This part carries the weapon motor of a combat robot and draws off its heat. Three a year. The datum is the motor's axis, which lies across the robot, and the plane of the motor's mount.

- **Mount:** four tapped M3 holes at ±11.67 up and along.
- **Pulley side:** a 13 mm hub starts 1 from the plane. A 28.4 mm flange spins 7 from it. The hub's set screw, 4 from the plane, is tightened from above.
- **Motor side:** the 28 mm motor starts 3 from the plane.
- **Floor:** 18.7 below the axis, in a guide pocket from 6.15 on the pulley side to 16.15 on the motor side. M3 screws come up through slots at ±6 along, 3 toward the pulley and 12 toward the motor, and reach 3.5 above the floor.
- **Walls:** 20.35 ahead and 15.45 behind. The lid is 16.5 above.

It must slide 1.5 forward and 0.5 back to fit and tension the belt.

An angle does both jobs: an upright web for the motor and a foot to clamp and guide it. It is milled from 6061, which conducts heat well, and then anodised.

The web is 6 mm thick. That leaves 1 mm to the spinning flange, less than a screw head's height, so the four M3 heads sink into recesses 1.8 mm deep. A 15 mm slot clears the hub by 1 mm all round. It is open at the top, so that a key reaches the set screw.

The foot is 22 mm long and fits its pocket with 0.15 mm at either side, which keeps the pulley square as it slides. At 3 mm thick it passes 1.7 mm under the motor. Its four tapped holes take the floor screws.

Along the robot the part measures 33.8 mm in a 35.8 mm bay, exactly the 2 mm of travel asked for.

CAD program (FreeCAD, mm):

```python
"""Bulkhead. An angle that carries the weapon motor and spreads its heat. x runs toward the rear, y up; z = 0 is the pulley's side."""

import math
import FreeCAD as App
import Part
from FreeCAD import Vector

LEFT, RIGHT = 1, -1
SIDES = (LEFT, RIGHT)
CLEARANCE = {2: 2.3, 2.5: 2.8, 3: 3.3, 4: 4.4}
BELT_PITCH = 3
BEATER_TEETH, MOTOR_TEETH, WEAPON_BELT_TEETH = 30, 26, 69
MOTOR_SLACKEN, MOTOR_TIGHTEN = 1.5, 0.5  # the bulkhead slides forward to take its belt, and rearward to tension it


def pitch_radius(teeth):
    return teeth * BELT_PITCH / (2 * math.pi)


def belt_centres(teeth_1, teeth_2, belt_teeth):
    free = BELT_PITCH * (belt_teeth - (teeth_1 + teeth_2) / 2) / 2
    return free - (pitch_radius(teeth_1) - pitch_radius(teeth_2)) ** 2 / (2 * free)


BEATER_Z = 39
MOTOR_Z = 29
WEAPON_CENTRES = belt_centres(BEATER_TEETH, MOTOR_TEETH, WEAPON_BELT_TEETH)
MOTOR_Y = math.sqrt(WEAPON_CENTRES**2 - (BEATER_Z - MOTOR_Z) ** 2)
FLOOR = 11.5
TUB_TOP = 45.5
BAY_FRONT = 40.3
BATTERY_WALL = (76.1, 79.1)
MOUNT_CIRCLE = 33
MOUNT_OFFSET = MOUNT_CIRCLE / 2 * math.cos(math.radians(45))
MOUNT_HOLES = [(a * MOUNT_OFFSET, b * MOUNT_OFFSET) for a in SIDES for b in SIDES]
BULKHEAD_X, BULKHEAD_THICK, BULKHEAD_SLOT = -48, 6, 15
BULKHEAD_FRONT, BULKHEAD_REAR = BAY_FRONT + MOTOR_SLACKEN, BATTERY_WALL[0] - MOTOR_TIGHTEN  # clear of both walls, so that it slides
BULKHEAD_SUNK = 1.2
RECESS_D = 6
RECESS_DEPTH = 1.8
FOOT_Z, FOOT_LENGTH, FOOT_THICK = FLOOR - BULKHEAD_SUNK, 22, 3
FLOOR_SCREWS = [(BULKHEAD_X + x, MOTOR_Y + side * 6) for x in (BULKHEAD_THICK / 2, FOOT_LENGTH - 4) for side in SIDES]
FLOOR_THREAD = 5


def holes(places, d, amount, direction):
    """Cutters for round holes that start at the given points."""
    return [Part.makeCylinder(d / 2, amount, place, direction) for place in places]


def bulkhead_extent():
    """Front, rear, bottom and top, from the weapon motor's axis."""
    return BULKHEAD_FRONT - MOTOR_Y, BULKHEAD_REAR - MOTOR_Y, FOOT_Z - MOTOR_Z, TUB_TOP - MOTOR_Z


front, rear, bottom, top = bulkhead_extent()
UP, ALONG = Vector(0, 1, 0), Vector(0, 0, 1)

# the plate, with its slot open at the top
r = BULKHEAD_SLOT / 2
outline = Part.makePolygon([
    Vector(-r, 0, 0),
    Vector(-r, top, 0),
    Vector(front, top, 0),
    Vector(front, bottom, 0),
    Vector(rear, bottom, 0),
    Vector(rear, top, 0),
    Vector(r, top, 0),
    Vector(r, 0, 0),
])
slot_end = Part.Arc(Vector(r, 0, 0), Vector(0, -r, 0), Vector(-r, 0, 0)).toShape()
plate = Part.Face(Part.Wire(outline.Edges + [slot_end])).extrude(ALONG * BULKHEAD_THICK)

# the foot, under the motor
foot = Part.makeBox(rear - front, FOOT_THICK, FOOT_LENGTH, Vector(front, bottom, 0))
bulkhead = plate.fuse(foot).removeSplitter()

cutters = holes([Vector(x, y, 0) for x, y in MOUNT_HOLES], CLEARANCE[3], BULKHEAD_THICK, ALONG)
bulkhead = bulkhead.cut(cutters)

# the screws' heads lie below the pulley's flange; the rear recesses run out
r = RECESS_D / 2
recesses = []
for side in SIDES:
    y = side * MOUNT_OFFSET
    recesses.append(Part.makeCylinder(r, RECESS_DEPTH, Vector(-MOUNT_OFFSET, y, 0)))
    sides = Part.makePolygon([
        Vector(MOUNT_OFFSET, y - r, 0),
        Vector(rear, y - r, 0),
        Vector(rear, y + r, 0),
        Vector(MOUNT_OFFSET, y + r, 0),
    ])
    end = Part.Arc(
        Vector(MOUNT_OFFSET, y + r, 0), Vector(MOUNT_OFFSET - r, y, 0), Vector(MOUNT_OFFSET, y - r, 0)
    ).toShape()
    recesses.append(Part.Face(Part.Wire(sides.Edges + [end])).extrude(ALONG * RECESS_DEPTH))
bulkhead = bulkhead.cut(recesses)

cutters = holes([Vector(y - MOTOR_Y, bottom, x - BULKHEAD_X) for x, y in FLOOR_SCREWS], 3, FLOOR_THREAD, UP)
bulkhead = bulkhead.cut(cutters)

result = bulkhead
Part.show(result)
```
